- Tyre for the small driven wheels of a 23.5 kg sewer crawler, which must grip wet, slimy pipe.
- Widths are measured outward from the rim's inner edge, which runs 62 mm from the crawler's centre plane.
- The rim is a channel of 38.5 mm radius from 2 to 28 mm. Flanges of 41.5 mm radius close it on both sides, out to 30 mm. The inner flange comes off for fitting, together with the channel out to 15 mm, and the tyre is glued to this part.
- Fixed parts pass 57 mm from the axle. Only a lug by the rear axle comes nearer, to 47 mm, and it ends 0.3 mm short of the rim's inner edge.
- The hull's underside lies 43 mm below the axle, and needs ground clearance.
- In DN300 pipe the wheels stand on the curved wall, not on a flat floor.
- Load: 121 N when the crawler, with its 1.25 kg profiler, rests on two wheels, with knocks at pipe joints.
- Volume: 300 a year.

A flat tread would ride on its outer edge in DN300. I put the 111 mm crown 8 mm from the inner edge and taper the outer flank from 55 to 46 mm radius. In a 150 mm pipe radius that whole flank then lies within 0.7 mm of the wall. The crown leaves 12.5 mm under the hull.

An inner face flush with the rim's inner edge would clear the lug by the rear axle by only 0.3 mm, and moulded rubber can vary by that much. From 45 mm radius outward I therefore set this face back by 1 mm, so it clears the lug by 1.3 mm.

Natural rubber of 65 Shore A grips and resists tearing. Compression moulding needs only a simple tool for 300 a year.

The bed is moulded at 37.7 mm radius, 2% under the rim, so the tyre sits tight by its own stretch. Its edges lap over both flanges. Stretch alone could let it creep round a wet rim under drive, so it is glued to the part of the rim that comes off. Even if one wheel takes the whole 17 N m of its side's drive, the glue bears only 0.14 MPa.

Twenty-two grooves on each side, 2 to 4 mm deep, are staggered by half a pitch. They leave an unbroken rib at the crown. Each groove widens outward, which lets it leave the mould and shed grit.

The model, in CadQuery:

```python
"""Small tyre. z runs outward along the axle from the crawler's centre plane, so the rim's inner edge is at z = 62."""

import cadquery as cq

RIM_FACE = 146
SMALL_FACE = 92
SMALL_IN = 62
SMALL_R = 55.5
SMALL_CROWN = 70
SMALL_LUGS = 22
SMALL_BED = [(41.5, SMALL_IN), (41.5, 64), (37.7, 64), (37.7, 90), (40.6, 90), (40.6, 91.2)]
SMALL_SKIN = [(41.5, SMALL_FACE), (46, 91), (55, 79), (SMALL_R, SMALL_CROWN), (55, 63), (45, 63), (44, SMALL_IN)]  # the inner face is set back to clear the lug by the rear axle
SMALL_GROOVE = ([(43, 93), (45, 88.5), (51.5, 78), (52, 71.5), (58, 71.5), (58, 93)], (0.9, 2.2))
SMALL_NOTCH = ([(51, 61), (58, 61), (58, 68), (52, 68)], (1.9, 2.2))


def tread_cut(floor, widths):
    """One groove of a tyre: it widens toward the tread."""
    low, high = min(r for r, _ in floor), max(r for r, _ in floor)
    plan = [(low - 1, -widths[0]), (high + 1, -widths[1]), (high + 1, widths[1]), (low - 1, widths[0])]
    wedge = cq.Workplane("XY").polyline(plan).close().extrude(2 * RIM_FACE)
    return cq.Workplane("XZ").polyline(floor).close().extrude(10, both=True).intersect(wedge)


section = SMALL_BED + SMALL_SKIN
lugs = SMALL_LUGS
outer = SMALL_GROOVE
inner = SMALL_NOTCH

rubber = cq.Workplane("XZ").polyline(section).close().revolve(360, (0, 0), (0, 1))
for cut, start in ((tread_cut(*outer), 0.5), (tread_cut(*inner), 0)):
    for k in range(lugs):
        rubber = rubber.cut(cut.rotate((0, 0, 0), (0, 0, 1), 360 * (k + start) / lugs))

result = rubber
```
